Each end of a battery's series chain needs a conductor that collects nine cells and brings their current up to a screw terminal. Take the drum's axis and the upper plastic face as datums, and the group's centreline as direction zero.

- Nine cells at 22.6 mm triangular pitch fill a 60 degree sector. Their poles lie 1.2 mm below the face, in 12 mm windows. The grid is centred on the drum's axis: three cells lie on the sector's border at -30 degrees, 22.6, 45.2 and 67.8 mm out, and the other six take the grid's places between the borders.
- A 3 mm peg stands on the centreline, 52.2 mm out.
- Neighbouring plates lie 3 mm away on both sides. A plastic rib, 2.4 mm wide and 2 mm high, stands in the middle of each gap.
- The terminal takes an M5 screw on the centreline, 68 mm out and 26.5 mm up.
- Between face and terminal lies a metal tray. It is lowered straight down after the cells have been welded, and is open only beyond about 76 mm from the axis.
- The drum's radius is 94 mm.
- Current: 205 A, 266 A at peak.
- Two per pack, 1,200 a year.

The tray has to come down after welding, yet the terminal lies above it and inward. So the conductor has a tab that stands upright at first and is folded over once the tray is on. Soft copper, 0.6 mm thick, can be punched, bent and then folded by hand over a former with a 1 mm inside radius.

Once the cells are welded, both tabs are live, and the metal tray passes about 11 mm from them. If it touched both bare tabs, it would short the pack. So each tab wears a soft PVC sleeve, 0.5 mm thick, 28 mm wide and closed at the tip, which is slipped on before the plate is laid on the cells. The upright tab's tip stands about 52 mm above the face. The sleeve is 49 mm deep, so it ends 3 mm above the face, and the tray comes to rest at 4.5 mm. The sleeves come off one at a time: the first tab is folded and screwed down before the second is bared.

The tab is 26 mm wide and bends up 86.6 mm from the axis and rises 88 mm from it, inside the drum's edge. It then runs level to a 5.5 mm hole at the terminal, narrowing on the way. At the edge of the screw's 10 mm washer it is about 20 mm wide, or 12 mm², and carries 17 A/mm² at 205 A. That is high, but the path is only some 45 mm long and makes about 2 W.

Over the cells, nine lanced bridges, 9 x 2.5 mm, reach down 1.2 mm to the poles. A 3.2 mm hole fits the peg.

The part in CadQuery (millimetres):

```python
"""Terminal plate. Its tab is folded over a plastic former once the tray is on, and wears an insulating sleeve until then."""

import math
import cadquery as cq

CELL_L = 70.3
CELL_PITCH = 22.6
GROUPS = 6
HOLDER_LIP = 1.2
FENCE_H = 2
PEG_D = 3
PLATE_T, BUS_T, BUS_GAP, BRIDGE = 3, 0.6, 3, (9, 2.5)  # a narrow bridge, lanced from the plate, reaches each upper pole
LINER_T = 0.5
PAD_GAP = 2
CRADLE_Z = -96
POST_L = CELL_L + 2 * (HOLDER_LIP + FENCE_H + LINER_T + PAD_GAP)
TRAY_Z = CRADLE_Z + PLATE_T + POST_L
CELLS_Z, TERMINAL_Z = TRAY_Z - (POST_L + CELL_L) / 2, TRAY_Z + 22
HOLDER_ZS = (CELLS_Z - HOLDER_LIP, CELLS_Z + CELL_L + HOLDER_LIP)  # their outer faces
TAB_W = 26
TAB_BEND = 1
TERMINAL_R = 68

CLEAR = {3: 3.4, 4: 4.5, 5: 5.5}


def lattice(a, b):
    return CELL_PITCH * (a + b / 2), CELL_PITCH * b * math.sqrt(3) / 2


GROUP_CELLS = [lattice(a, b) for a in (1, 2, 3) for b in range(5 - a)]  # nine in parallel fill one sixth of the drum
TAB_ANGLE = 180 / GROUPS
BUS_EDGE, PEG = (1 - BUS_GAP / lattice(0, 1)[1]) / 2, lattice(4 / 3, 4 / 3)  # how many rows a plate reaches past its outer cells' centres
TAB_ROOT, TAB_RISE = lattice(0, 4 + BUS_EDGE)[1], TERMINAL_Z - HOLDER_ZS[1]


def bus_corners():
    """The outline of the copper that lies on one group of cells."""
    g = BUS_EDGE
    return [lattice(*corner) for corner in [(1 - g, -g), (3 + g, -g), (3 + g, 1), (1, 3 + g), (1 - g, 3 + g)]]


def turned(points, turn):
    c, s = math.cos(math.radians(turn)), math.sin(math.radians(turn))
    return [(x * c - y * s, x * s + y * c) for x, y in points]


def bridged_sheet(turn=0):
    """An upper plate with its bridges, which reach down to the poles and leave slits for the cells' gas."""
    length, width = BRIDGE
    cells = turned(GROUP_CELLS, turn)
    underside = [(-length / 2, 0), (HOLDER_LIP - length / 2, -HOLDER_LIP), (length / 2 - HOLDER_LIP, -HOLDER_LIP), (length / 2, 0)]
    bridge = (
        cq.Workplane("XZ", origin=(0, width / 2, 0))
        .polyline(underside + [(u, v + BUS_T) for u, v in underside[::-1]])
        .close()
        .extrude(width)
        .val()
    )
    bridges = cq.Workplane("XY").pushPoints(cells).eachpoint(lambda loc: bridge.moved(loc))
    return (
        cq.Workplane("XY")
        .polyline(turned(bus_corners(), turn))
        .close()
        .pushPoints(turned([PEG], turn))
        .circle(PEG_D / 2 + 0.1)
        .pushPoints(cells)
        .rect(length, width)
        .extrude(BUS_T)
        .union(bridges)
    )


def tongue_corners():
    """The tab's level end, from its upper bend to the terminal."""
    half = [(TAB_ROOT, TAB_W / 2), (TAB_ROOT - 7, TAB_W / 2), (TERMINAL_R - 6, 5)]
    return half + [(x, -y) for x, y in half[::-1]]


root, inner, outer, top = TAB_ROOT, TAB_BEND, TAB_BEND + BUS_T, TAB_RISE + BUS_T
inner_r, outer_r = inner - 0.001, outer - 0.001
riser = (
    cq.Workplane("XZ", origin=(0, TAB_W / 2, 0))
    .moveTo(root, 0)
    .lineTo(root + outer - outer_r, 0)
    .tangentArcPoint((outer_r, outer_r))
    .lineTo(root + outer, top - outer_r)
    .tangentArcPoint((-outer_r, outer_r))
    .lineTo(root, top)
    .lineTo(root, TAB_RISE)
    .lineTo(root + inner - inner_r, TAB_RISE)
    .tangentArcPoint((inner_r, -inner_r))
    .lineTo(root + inner, BUS_T + inner_r)
    .tangentArcPoint((-inner_r, -inner_r))
    .lineTo(root, BUS_T)
    .close()
    .extrude(TAB_W)
)
tongue = (
    cq.Workplane("XY", origin=(0, 0, TAB_RISE))
    .polyline(tongue_corners())
    .close()
    .moveTo(TERMINAL_R, 0)
    .circle(CLEAR[5] / 2)
    .extrude(BUS_T)
)

result = bridged_sheet(-TAB_ANGLE).union(riser).union(tongue)
```
